Two cross bars join the side plates of a robot's claw and carry a plastic panel on top. Moving belts run close underneath.

- The side plates are 139.7 mm apart inside and 6.35 mm thick. Each has a 4.5 mm hole for an M4 x 16 screw, centred 6.35 mm below the panel.
- The panel is 3 mm thick and takes M4 x 12 screws from above, 45 mm either side of the middle.
- Under one bar two belts run at right angles to it, centred, 24 mm wide over both. Their backs pass 13.2 mm below the panel, and a slack strand can rise by 4 mm.
- A knock on the panel can put 100 N on the middle of a bar.
- Two a year, interchangeable.

With the plates' holes 6.35 mm under the panel, 12.7 mm square bar puts its top face right against the panel and its threads in the middle of its section. It is sawn to 139.7 mm, which sets the plates' distance.

A plain bar would clear the belts by only 0.5 mm, and a slack strand would rub. So the underside has a relief 4 mm deep and 32 mm wide, which leaves 4.5 mm above the belts and 4 mm beside them. Milling it only there keeps the full section at the panel's screws and at the ends.

At the relief 8.7 mm of height is left: 100 × 139.7 / 4 / (12.7 × 8.7² / 6) = 22 MPa, far below what 6061 stands.

The end threads are M4, 11 mm deep, for the 9.7 mm that a screw enters. The panel's threads go right through the bar. Both bars get the relief, so they can't be swapped by mistake.

CAD program (CadQuery, mm):

```python
"""Claw bar. The origin is its middle; Z runs along it, and Y points up to the panel, which lies on the face at y = 6.35."""

import cadquery as cq

THREAD = {3: 0.5, 4: 0.7, 5: 0.8, 6: 1, 8: 1.25, 10: 1.5}
CLAW_IN = 69.85
BAR = 12.7
BAR_SCREW = 45
BAR_THREAD = 11
RELIEF_W, RELIEF_DEPTH = 32, 4  # in a bar's underside: room for the tip belts' slack strands


def tapped(body, face, thread, depth):
    """Blind threads, drilled three pitches deeper."""
    drill = round(thread - THREAD[thread] + 0.01, 1)
    body = body.faces(face).workplane(origin=(0, 0, 0)).hole(thread, depth)
    return body.faces(face).workplane(origin=(0, 0, 0)).hole(drill, depth + 3 * THREAD[thread])


bar = cq.Workplane("XY").box(BAR, BAR, 2 * CLAW_IN)
relief = (
    cq.Workplane("XY")
    .box(BAR, RELIEF_DEPTH, RELIEF_W)
    .translate((0, (RELIEF_DEPTH - BAR) / 2, 0))
)
bar = bar.cut(relief)
for end in ("<Z", ">Z"):
    bar = tapped(bar, end, 4, BAR_THREAD)

screws = (
    cq.Workplane("XZ")
    .pushPoints([(0, -BAR_SCREW), (0, BAR_SCREW)])
    .circle(4 / 2)  # M4
    .extrude(BAR, both=True)
)
bar = bar.cut(screws)

result = bar
```
